This housing forms the back of a 70 mm square servo motor. Distances run backward from its joint with the stator housing, which has a 64 mm register 2.5 deep and M4 threads at (±26.5, ±26.5) from the shaft. A brake, 58 in diameter with a 31 bore in its back, ends at 27.3 and has three M3 threads on a 51 circle, one of them at the top; it reacts 4.1 N m. Its plug header, 6.5 x 4.5, stands 7 out of its back, 24 from the shaft and, seen from behind, 22° above the horizontal on the right. The rear bearing, 26 x 8, starts at 21.8. An encoder with a 20.98 pilot 1.5 long seats at 31.8, held by two M2.5 screws at ±22 across, under a cover held by four M3 screws at (±20.5, 30.5) and (±29.5, -19.5). On top, 35 above the shaft, two connectors with 25 square flanges, each held by four M2.5 screws on a 19.8 square, stand at ±14.5 across and 15.3 back. Below them two terminal posts, 6 wide at ±13.5 across and up to 31.5 above the shaft, reach back at most 19.8. Wires must also pass to the encoder, to the brake's header and to the protective earth's lug, which needs its own M3 thread under the cover, at (28, 16.5) seen from behind. 400 a year.

Four parts must share the shaft's axis: stator housing, bearing, brake and encoder. Their seats are therefore all cut in one set-up, from 6061-T6 bar.

The housing is a cup with a 58.6 mm bore round the brake and a 4.5 mm end wall. A hub on that wall does two jobs. Its outside, 30.97 mm, centres the brake, and its 26 mm bore holds the bearing. A 2 mm lip behind the bearing has a 21 mm bore for the encoder's pilot. Nesting them this way saves the length of a separate bearing carrier.

Two channels of 10.5 mm run right through at the top, beside the brake. They take the terminal posts and the wires, and leave 1.85 mm of outer wall. Holes of 14 mm lead down into them from the connectors.

The brake's torque passes through its three screws into the wall, and on through four M4 screws, whose heads are sunk 4.5 mm so that the cover sits flat.

The part in build123d (millimetres):

```python
"""Rear housing. A cup round the brake. The hub on its end wall centres bearing and brake, and the lip behind it the encoder.

z runs backward along the shaft and y is up; the joint with the stator housing lies at z = 64.7, not at 0."""

import math
from collections import namedtuple
from build123d import *

Tap = namedtuple("Tap", "d depth drilled")
Screw = namedtuple("Screw", "d length")
PITCH = {2.5: 0.45, 3: 0.5, 4: 0.7, 5: 0.8, 6: 1, 8: 1.25, 10: 1.5, 12: 1.75}  # ISO metric coarse
CLEARANCE = {2.5: 2.9, 3: 3.4, 4: 4.5, 5: 5.5, 6: 6.6, 10: 11}
COUNTERBORE = {3: 6, 4: 8, 6: 11}
LEAD_IN = 0.5
MOTOR_W, MOTOR_R, MOTOR_SEAM = 70, 6, 0.4
STATOR_END = 64.7
REAR_END = 96.5
MOTOR_PCD = 75
LID_HOLES = [(-20.5, 30.5), (20.5, 30.5), (-29.5, -19.5), (29.5, -19.5)]
LID_TAP = Tap(3, 6, 7.5)
SOCKET_X = 14.5
SOCKET_S = 80
SOCKET_HOLES = [(a, b) for a in (-9.9, 9.9) for b in (-9.9, 9.9)]
SOCKET_SCREW, SOCKET_TAP = Screw(2.5, 6), Tap(2.5, 4.2, 5)
SPIGOT_PLAY = 0.03
TIE_SCREW = Screw(4, 35)
TIE_SINK = 4.5
REAR_BEARING = (10, 26, 8, 15.1)
LIP_BORE = 21
REGISTER_D = 64
SPIGOT_L = 2
CHANNEL_AT = (13, 27.9)
CHANNEL_D = 10.5
WIRE_HOLE = 14
WIRE_HOLE_DEEP = 9
PE_AT = (28, 16.5)
PE_TAP = Tap(3, 6.5, 8)
END_WALL_S, ROOM_D, REAR_HUB_D, REAR_BEARING_S = 92, 58.6, 31, 86.5
BRAKE_PCD = 51
BRAKE_ANGLES = (90, 210, 330)
HEADER_R = 24
HEADER_ANGLE = 22
HEADER_HOLE = 9
ENCODER_EAR_X = 22
LOW = (Align.CENTER, Align.CENTER, Align.MIN)
HIGH = (Align.CENTER, Align.CENTER, Align.MAX)
UP = (0, 0, 1)
DOWN = (0, 0, -1)
SIDES = (-1, 1)


def polar(radius, degrees):
    return radius * math.cos(math.radians(degrees)), radius * math.sin(math.radians(degrees))


MOTOR_HOLES = [polar(MOTOR_PCD / 2, a) for a in (45, 135, 225, 315)]
BRAKE_HOLES = [polar(BRAKE_PCD / 2, a) for a in BRAKE_ANGLES]
HEADER_AT = polar(HEADER_R, HEADER_ANGLE)
ENCODER_HOLES = [(a * ENCODER_EAR_X, 0) for a in SIDES]


def at(point, way=UP, x_dir=None):
    """The place at a point whose z axis points that way."""
    return Plane(origin=point, z_dir=way, x_dir=x_dir).location


def on(points, way=UP):
    return Locations(*[at(p, way) for p in points])


def pair(point):
    """A point and its twin across the shaft, at the opposite x."""
    return [(-point[0], point[1]), point]


def sink(d, depth):
    """A flat-bottomed hole under each current location."""
    Cylinder(d / 2, depth, align=HIGH, mode=Mode.SUBTRACT)


def core(hole):
    """The drill for a tapped or reamed hole."""
    return round(hole.d - PITCH[hole.d], 2) if isinstance(hole, Tap) else round(hole.d - 0.2, 1)


def blind(hole):
    sink(hole.d, hole.depth)
    sink(core(hole), hole.drilled)


def seat(d, depth, edge=LEAD_IN):
    """A bore with a lead-in at its mouth."""
    sink(d, depth)
    Cone(d / 2, d / 2 + edge, edge, align=HIGH, mode=Mode.SUBTRACT)


def motor_outline():
    with BuildSketch() as shape:
        RectangleRounded(MOTOR_W, MOTOR_W, MOTOR_R)
    return shape.sketch


front, wall = STATOR_END - SPIGOT_L, REAR_END - END_WALL_S
with BuildPart() as housing:
    extrude(Plane.XY.offset(STATOR_END) * motor_outline(), amount=REAR_END - STATOR_END)
    levels = housing.edges().group_by(Axis.Z)
    chamfer(levels[0] + levels[-1], MOTOR_SEAM)
    with Locations((0, 0, front)):
        Cylinder((REGISTER_D - SPIGOT_PLAY) / 2, SPIGOT_L, align=LOW)
    chamfer(housing.edges().group_by(Axis.Z)[0], LEAD_IN)
    with on([(0, 0, front)], DOWN):
        seat(ROOM_D, END_WALL_S - front)
    with Locations((0, 0, REAR_BEARING_S)):
        Cylinder((REAR_HUB_D - SPIGOT_PLAY) / 2, END_WALL_S - REAR_BEARING_S, align=LOW)
    with on([(0, 0, REAR_BEARING_S)], DOWN):
        seat(REAR_BEARING[1], REAR_BEARING[2])
    with on([(0, 0, REAR_END)]):
        seat(LIP_BORE, wall, MOTOR_SEAM)
    with on([(*p, REAR_END) for p in pair(CHANNEL_AT)]):
        sink(CHANNEL_D, REAR_END - front)
    with on([(*p, REAR_END) for p in MOTOR_HOLES]):
        sink(CLEARANCE[TIE_SCREW.d], REAR_END - STATOR_END)
        sink(COUNTERBORE[TIE_SCREW.d], TIE_SINK)
    with on([(*p, REAR_END) for p in LID_HOLES]):
        blind(LID_TAP)
    for holes, d in ((BRAKE_HOLES, CLEARANCE[3]), ([HEADER_AT], HEADER_HOLE), (ENCODER_HOLES, SOCKET_SCREW.d)):
        with on([(*p, REAR_END) for p in holes]):
            sink(d, wall)
    with on([(*PE_AT, REAR_END)]):
        blind(PE_TAP)
    with on([(a * SOCKET_X, MOTOR_W / 2, SOCKET_S) for a in SIDES], (0, 1, 0)):
        sink(WIRE_HOLE, WIRE_HOLE_DEEP)
    with on([(a * SOCKET_X + x, MOTOR_W / 2, SOCKET_S + z) for a in SIDES for x, z in SOCKET_HOLES], (0, 1, 0)):
        blind(SOCKET_TAP)

result = housing.part
```
